- Closes a switch's contact block and carries its four terminals. Datum: case rim z 0, middle x 0, y 0; mm.
- Case: 26 x 25.2 outside, 23.6 x 22.8 inside. Screws 2.2 at x 0.4, y ±10.5.
- Terminals, 1 thick, at y ±7.5: legs 4.6 wide, inner faces at x ±5.2, reaching z -4.6; rivet tails 2.1 across at z -2.4 on their outer faces. Pads 7 wide, undersides at z 2, M3 screws at x ±10.1 in 4 mm collars. Wires to 2.5 mm² pull and twist them.
- Carrier's spine: 7 wide, top z 0.8, slides 1.4 along x; the rod's heel, 3.2 wide, top also z 0.8, slides 4 the other way, into the spine's forked end.
- To be kept down: rocker axle, top z -4.1, x -6.4, in bearings at y ±4.4; rod spring, top z -6.3, x -11.7 to 1.3; contact spring, top z -0.9, x -2.2 to 2.6. To be kept from falling back: rocker's toes, backs at x -6, y ±1.9 to ±3.7, top z -0.6.
- 240 V between neighbours.

The terminals must stay put while a fitter tightens them, and the lid has to insulate them, so it is moulded in PBT-GF30 V0. It is 2 mm thick and parts at the face that lies on the case.

Each leg is pressed through a slot of 0.96 x 4.52 mm. The rivet's tail, staked afterwards, lies just under a plug of the lid, so the terminal cannot pull out. The four plugs also grip the inside of the case, by 0.02 mm a side. Walls 4 mm high and 7.1 mm apart take the screw's torque on the 7 mm pad and keep loose strands from the next terminal. The collar's hole is 3.92 mm across and grips it too.

Underneath, a channel 7.1 mm wide and 1 mm deep guides the carrier's spine. Thin fins reach down to shut the rocker's bearings, to keep its toes from falling back and to stop both springs from climbing out, so none of them needs a fastener.

The part in CadQuery (millimetres):

```python
"""Block lid. Carries the terminals. It is pressed into the case, and the block screws clamp both to the body.

Here z 0 is the case's inner floor; the case's rim, the brief's z 0, lies at z 9.9.
"""

from math import radians, sin, tan
import cadquery as cq

DRAFT, PLAY, GRIP, EDGE_R = 0.5, 0.2, 0.08, 0.5
LEAN = tan(radians(DRAFT))
CORNER_R = 1.5
CASE_L = 26
CASE_W = 25.2
WALL = 1.2
RIB = 1
LID_T = 2
FIX_X = 0.4
FIX_PITCH = 21
FIX_HOLE = 2.4
FORK_X = (1.3, 3.3)
FORK_W = 7.4
STROKE = 0.6
SPINE_W = 7
DECK_Z = 4.3
PIVOT_X = -6.4
PIVOT_Z = 4.8
PIVOT_D = 2
TOE_L = 3.8
TILT = 20
ROCK = 25
STRIP_T = 1
BEND_R = 0.8
BRIDGE_H = 4.4
CONTACT_Y = 7.5
CONTACT_H = 0.5
TAIL_D = 2.1
LEG_X = 5.2
LEG_W = 4.6
TERMINAL_W = 7
TERMINAL_SCREW_X = 10.1
COLLAR_D = 4
CLAMP_L = 5.8
BARRIER_H = 4
CONTACT_Z = DECK_Z + RIB + BRIDGE_H / 2
CASE_TOP = CONTACT_Z + BRIDGE_H / 2 + PLAY
NC_X, NO_X = 2 * CONTACT_H - LEG_X, LEG_X - 2 * CONTACT_H - STROKE
END_WALL_X, RAIL_PITCH = WALL + LEAN * CASE_TOP - CASE_L / 2, FORK_W + PLAY + WALL
FORCED = TOE_L * (sin(radians(TILT + ROCK)) - sin(radians(TILT)))
POCKET_X, STRIP_SLOT = (NC_X + STRIP_T + RIB, NO_X - STRIP_T), STRIP_T - GRIP / 2
ROD_SPRING = dict(wire=0.45, outer=3.6, active_coils=15, free_length=17, fitted_length=FORK_X[0] - END_WALL_X)
CONTACT_SPRING = dict(wire=0.35, outer=3, active_coils=4, free_length=6.6, fitted_length=POCKET_X[1] - POCKET_X[0])
BED_Z = CONTACT_Z - CONTACT_SPRING["outer"] / 2


def level(z, up=1):
    """A workplane at height z that faces up (1) or down (-1)."""
    return cq.Workplane(cq.Plane(origin=(0, 0, z), xDir=(1, 0, 0), normal=(0, 0, up)))


def band(plane, x0, x1, width, pitch=0):
    """A rectangle from x0 to x1 on the centre line, or a pair of them a pitch apart."""
    ys = (-pitch / 2, pitch / 2) if pitch else (0,)
    return plane.pushPoints([((x0 + x1) / 2, y) for y in ys]).rect(x1 - x0, width)


top = CASE_TOP + LID_T
lid = level(CASE_TOP).rect(CASE_L, CASE_W).extrude(LID_T).edges("|Z").fillet(CORNER_R)

# four plugs grip the case and back the legs; the rivets' tails lock under them
plugs = (
    cq.Sketch()
    .rect(CASE_L - 2 * WALL + GRIP / 2, CASE_W - 2 * WALL + GRIP / 2)
    .vertices()
    .fillet(2 * EDGE_R)
    .reset()
    .rect(2 * LEG_X, CASE_W, mode="s")
    .rect(CASE_L, RAIL_PITCH, mode="s")
)
lid = lid.union(level(CASE_TOP).placeSketch(plugs).extrude(CONTACT_Z + (TAIL_D + PLAY / 2) / 2 - CASE_TOP))

# guide for the carrier's spine and the rod's heel
lid = lid.cut(band(level(CASE_TOP), NC_X - RIB - EDGE_R, CASE_L, SPINE_W + PLAY / 2).extrude(LID_T - RIB))

# Fins shut the rocker's bearings, keep its toes from falling back, and keep rod spring and contact spring down
fin_x = PIVOT_X - PLAY - WALL
for x0, x1, width, pitch, z in (
    (fin_x, PIVOT_X + PIVOT_D / 2, WALL, RAIL_PITCH, PIVOT_Z + (PIVOT_D + PLAY) / 2),
    (fin_x, fin_x + WALL, RAIL_PITCH, 0, CONTACT_Z + EDGE_R),
    (END_WALL_X + PLAY, fin_x + PLAY / 2, WALL, 0, ROD_SPRING["outer"] + PLAY),
    (POCKET_X[0] + FORCED + EDGE_R, POCKET_X[1] - EDGE_R, WALL, 0, BED_Z + CONTACT_SPRING["outer"] + 2 * PLAY),
):
    lid = lid.union(band(level(top - RIB, up=-1), x0, x1, width, pitch).extrude(top - RIB - z, taper=DRAFT))

# Each terminal is pressed through a slot and lies between two walls, which take the screw's torque and keep the strands in
lid = lid.cut(
    level(top)
    .rarray(2 * LEG_X + STRIP_SLOT, 2 * CONTACT_Y, 2, 2)
    .rect(STRIP_SLOT, LEG_W - GRIP)
    .extrude(CONTACT_Z - top)
)
lid = (
    lid.edges()
    .filter(lambda e: abs(e.Center().z - top) < 0.001 and abs(abs(e.Center().x) - LEG_X - STRIP_T) < GRIP)
    .chamfer(BEND_R)
)
barrier_x = TERMINAL_SCREW_X - EDGE_R
barrier_pitch = TERMINAL_W + PLAY / 2 + RIB
lid = lid.union(
    level(top)
    .pushPoints([
        (x, y + side * barrier_pitch / 2)
        for x in (-barrier_x, barrier_x)
        for y in (-CONTACT_Y, CONTACT_Y)
        for side in (-1, 1)
    ])
    .rect(CLAMP_L, RIB)
    .extrude(BARRIER_H, taper=DRAFT)
)

# grips the collar's sides
collars = (
    cq.Sketch()
    .rarray(2 * TERMINAL_SCREW_X, 2 * CONTACT_Y, 2, 2)
    .rect(COLLAR_D + PLAY, COLLAR_D - GRIP)
    .reset()
    .vertices()
    .fillet(RIB)
    .reset()
)
lid = lid.cut(level(top).placeSketch(collars).extrude(CONTACT_Z - top))
lid = lid.cut(
    level(top)
    .pushPoints([(FIX_X, -FIX_PITCH / 2), (FIX_X, FIX_PITCH / 2)])
    .circle(FIX_HOLE / 2)
    .extrude(CONTACT_Z - top)
)

result = lid
```
